This cover closes the powered unit on the back of a patient's hand. Places are in mm from the midpoint between the outer finger pivots, x forward, z up. It fits over a base whose half width grows from 24 at x -154 to 41 at x -26, with its rim at z -1 and its floor at z -12.5; M3 screws come up through that floor at (-145, ±15) and (-84, ±23). Under it lie four finger housings, 16 wide at a pitch of 22 and up to z 22.5, whose arms sweep the space ahead of x -13. It must hold down a 12 mm sleeve that enters at the rear (y 0, z -1) and a comb with its top at z 9, x -104 to -101, and leave the side mounts at x -124.5 open up to z 6. It carries no drive load but is handled and wiped daily; 100 a year.

A large curved shell at 100 a year doesn't pay for a mould, so it is printed in PA12, crown down, and painted white for wiping. The wall is 1.6 mm, which keeps it light where only hands load it.

The section is a full arch on upright sides, from 53 mm wide at the wrist to about 90 mm at the knuckles. Three shallow flutes run between the fingers. The front edge is scalloped and stays behind x -13, clear of the arms. An arch in each side leaves the mounts free up to z 7.5.

Four 7 mm posts stand on the base's floor and hold M3 inserts, so no screw shows from above. The rear wall has an 11.4 mm half-round mouth that squeezes the 12 mm sleeve by 0.6 mm. Further forward, a rib ends 0.1 mm above the comb and keeps it in its slot. A shallow arrow, 0.5 mm deep, is sunk in the crown.

The model, in CadQuery:

```python
"""Dorsal cover."""

import math
import cadquery as cq

HOUSING_FOOT = -12.5
FINGER_PITCH = 22
KNUCKLE_LEAD = 3
KNUCKLE_ARCH = 1.5
BASE_TOP = -1
BASE_REAR = -154
BASE_FRONT = -12
WALL_FRONT = -26
BASE_PLAN = [(BASE_REAR, 24), (-141, 25), (-109, 25), (-92, 29), (-40, 39.6), (WALL_FRONT, 41), (BASE_FRONT, 41)]
COVER_POSTS = [(-145, 15), (-145, -15), (-84, 23), (-84, -23)]
COMB_X = -104
COMB_T = 3
COMB_TOP = 9
GREY_SLEEVE_D = 12
SQUEEZE = 0.6  # by which a grip is narrower than the rubber-bound end of its sleeve
COVER_WALL, COVER_LOW, COVER_SHOULDER, COVER_REAR = 1.6, -16, -1, -156
COVER_ROWS = [(COVER_REAR, 26.6, 15.8, 3, 0), (-140, 27.2, 15, 3, 0), (-124, 27.4, 14.8, 3, 0), (-108, 28, 15, 3, 0), (-92, 31.4, 16.2, 3.1, 0), (-76, 34.7, 18.4, 3.4, 0),
              (-60, 38, 21, 4, 0.3), (-44, 41.2, 23.3, 5.2, 0.8), (-28, 43.8, 25.2, 7.4, 1.4), (-10, 45.4, 26.4, 10, 1.9)]
COVER_SIDE = [(COVER_REAR - 3, 32), (COVER_REAR - 3, 4), (-152, -7, 8), (-141.5, -7), (-131, 7.5, 9), (-118.5, 7.5, 9), (-109, -12, 2), (-92.5, -12, 3), (-90, -2.3, 4),
              (-22.5, -3.4, 13), (-17.5, 16, 20), (-8, 32)]
SCALLOP_X, SCALLOP_DEPTH, ARROW = -14.5, 3, [(-113.5, 0), (-91, -12), (-91, 12)]


def polar(r, degrees):
    return r * math.cos(math.radians(degrees)), r * math.sin(math.radians(degrees))


def outline(corners):
    """A closed sketch through corners (a, b) or (a, b, radius)."""
    points = [c[:2] for c in corners]
    sketch = cq.Sketch().polygon([*points, points[0]])
    for a, b, *radius in corners:
        if radius:
            sketch = sketch.reset().vertices(cq.selectors.NearestToPointSelector((a, b, 0))).fillet(radius[0])
    return sketch.reset()


def block(x, y, z):
    """A box between (from, to) on each axis."""
    return cq.Workplane("XY", origin=(x[0], y[0], z[0])).box(x[1] - x[0], y[1] - y[0], z[1] - z[0], centered=False)


def cover_section(x, half, crown, fullness, flute, wall):
    """A full arch on upright sides, with a flute between each two fingers."""
    fine = []
    for k in range(1, 400):
        c, s = polar(1, 180 * k / 400)
        y = (half - wall) * math.copysign(abs(c) ** (2 / fullness), c)
        pitch = FINGER_PITCH * half / COVER_ROWS[-1][1]
        dip = flute * math.cos(math.pi * min(abs(y) / pitch, 1.5)) ** 2 + KNUCKLE_ARCH * (y / half) ** 2 * min(flute, 1)
        fine.append((y, COVER_SHOULDER + (crown - wall - dip - COVER_SHOULDER) * s ** (2 / fullness)))
    path = [(half - wall, COVER_LOW - wall), *fine, (wall - half, COVER_LOW - wall)]
    run = [0]
    for a, b in zip(path, path[1:]):
        run.append(run[-1] + math.dist(a, b))
    points = []
    for k in range(41):
        s = run[-1] * k / 40
        i = min(sum(r <= s for r in run), len(run) - 1)
        t = (run[i] - s) / (run[i] - run[i - 1])
        points.append(tuple(b + (a - b) * t for a, b in zip(path[i - 1], path[i])))
    return cq.Workplane("YZ", origin=(x, 0, 0)).spline(points, parameters=list(range(41))).close().val()


def faired(rows):
    """The rows, with one more on a smooth curve between each two."""
    ends = [[2 * a - b for a, b in zip(*pair)] for pair in (rows[:2], rows[:-3:-1])]
    run = [ends[0], *rows, ends[1]]
    between = [[(9 * (b + c) - a - d) / 16 for a, b, c, d in zip(*run[k:k + 4])] for k in range(len(rows) - 1)]
    return [row for pair in zip(rows, between) for row in pair] + [rows[-1]]


def cover_body(wall):
    return cq.Workplane(obj=cq.Solid.makeLoft([cover_section(*row, wall) for row in faired(COVER_ROWS)]))


inside = (
    cover_body(COVER_WALL)
    .cut(block((COVER_REAR - 1, COVER_REAR + COVER_WALL), (-50, 50), (-30, 30)))
    .union(block((COVER_REAR - 1, COVER_REAR + 3), (-BASE_PLAN[0][1] - 0.3, BASE_PLAN[0][1] + 0.3), (-30, BASE_TOP)))
)
profile = cq.Workplane("XZ").placeSketch(outline(COVER_SIDE)).extrude(60, both=True)

edge = [(SCALLOP_X - SCALLOP_DEPTH * math.cos(math.pi * k / 4) ** 2 + KNUCKLE_LEAD * math.cos(math.pi * k / 16) ** 2 - 1.5, FINGER_PITCH * k / 4) for k in range(-9, 10)]
scallop = cq.Workplane("XY").spline(edge).lineTo(0, edge[-1][1]).lineTo(0, edge[0][1]).close().extrude(30)

cover = cover_body(0).cut(inside).intersect(profile).cut(scallop)

# Posts for the screws from below, and ribs that keep sleeve and comb down
foot = cq.Workplane("XY", origin=(0, 0, HOUSING_FOOT))
posts = (
    foot.pushPoints(COVER_POSTS).circle(7 / 2).extrude(40)
    .union(block((COVER_REAR + 1, BASE_REAR + 4), (-10, 10), (BASE_TOP + 0.2, 30)))
    .union(block((COMB_X, COMB_X + COMB_T), (-10, 10), (COMB_TOP + 0.1, 30)))
    .intersect(cover_body(COVER_WALL / 2))
)
cover = cover.union(posts)

# The holes for heat-set inserts, with room for the screw's tip under them
screw, length = 3, 4
cover = cover.cut(cq.Workplane("XY", origin=(0, 0, HOUSING_FOOT)).pushPoints(COVER_POSTS).circle((screw + 1) / 2).extrude(length))
cover = cover.cut(cq.Workplane("XY", origin=(0, 0, HOUSING_FOOT)).pushPoints(COVER_POSTS).circle((screw + 0.3) / 2).extrude(length + 2.2))

cover = cover.cut(cq.Workplane("YZ", origin=(COVER_REAR, 0, BASE_TOP)).circle((GREY_SLEEVE_D - SQUEEZE) / 2).extrude(7))

arrow = cq.Workplane("XY").polyline(ARROW).close().extrude(30).cut(cover_body(0.5))
cover = cover.cut(arrow)

result = cover
```
